The arm between a drone's hinge and its motor has to climb, because the folded motor rests above the next arm's lock.

Measure from the middle of the hinge's face, x outward and z up. The inner socket is 30.1 mm in bore and runs level from x = 8 to 44; a 3 mm dowel enters at x = 19 from the -y side. The motor's clamp has the same bore and is 34 mm deep. The tube ends in it at x = 235.5, z = 45, pointing outward and 2° up. An M3 set screw enters from above, 16 mm before that end. A lever rests on a bumper bonded round the tube at x = 61 to 77.

A 7 mm harness and its slack lie inside. The rotor lifts with 70 N, 52 mm beyond the tube's end. Used outdoors in spray. We need 320 a year, and can't lay up composites.

A bought 30 × 1 mm tube of 6061 fits both sockets and leaves 28 mm inside for the harness. The moment is greatest where the tube leaves its inner socket: 70 × 0.243 = 17 N m, or 27 MPa.

The climb is an S of two bends with a 65 mm radius, 31.5° up and 29.5° back, with 45 mm of straight tube between them. The inner straight runs to x = 64 and the outer one is 67.5 mm long, so both sockets grip round, unbent tube.

The outer fibre stretches by 15/65 = 23%. Hard T6 tube would crack, so it is bent over a mandrel in T4 and aged to T6 afterwards. The first bends need a look for cracks.

Two 3.1 mm holes, each through one wall, take dowel and set screw and fix the motor's angle to the hinge. The dowel's hole lies at the side, where lift hardly stresses the tube.

The part in build123d (millimetres):

```python
"""Arm tube."""

import math
from build123d import *

LOW = (Align.CENTER, Align.CENTER, Align.MIN)
ROOT_END = 8
ROOT_DOWEL_X = 19
TUBE_D, TUBE_WALL = 30, 1
BEND_X, BEND_R, BEND_ANGLE, BEND_STRAIGHT, TUBE_END, DIHEDRAL = 64, 65, 31.5, 45, 67.5, 2
TUBE_HOLE = 3.1  # for the root's dowel and the pod's set screw
TUBE_STOP = -52
SET_SCREW_X = -68


def sin(degrees):
    return math.sin(math.radians(degrees))


def cos(degrees):
    return math.cos(math.radians(degrees))


def polar(r, degrees, about=(0, 0)):
    return about[0] + r * cos(degrees), about[1] + r * sin(degrees)


def tube_path():
    first, second = (BEND_R * math.tan(math.radians(a / 2)) for a in (BEND_ANGLE, BEND_ANGLE - DIHEDRAL))
    low = (BEND_X + first, 0)
    high = polar(first + BEND_STRAIGHT + second, BEND_ANGLE, low)
    with BuildLine(Plane.XZ) as path:
        FilletPolyline((ROOT_END, 0), low, high, polar(second + TUBE_END, DIHEDRAL, high), radius=BEND_R)
    return Wire(path.edges())


TUBE_PATH = tube_path()
POD = Pos(TUBE_PATH @ 1) * Rot(0, -DIHEDRAL, 0) * Pos(-TUBE_STOP, 0, 0)
TUBE_HOLES = [Pos(ROOT_DOWEL_X, 0) * Rot(90, 0, 0), POD * Pos(SET_SCREW_X, 0)]

with BuildPart() as tube:
    with BuildSketch(Plane.YZ.offset(ROOT_END)):
        Circle(TUBE_D / 2)
        Circle(TUBE_D / 2 - TUBE_WALL, mode=Mode.SUBTRACT)
    sweep(path=TUBE_PATH)
    with Locations(*TUBE_HOLES):
        Cylinder(TUBE_HOLE / 2, TUBE_D, align=LOW, mode=Mode.SUBTRACT)

result = tube.part
```
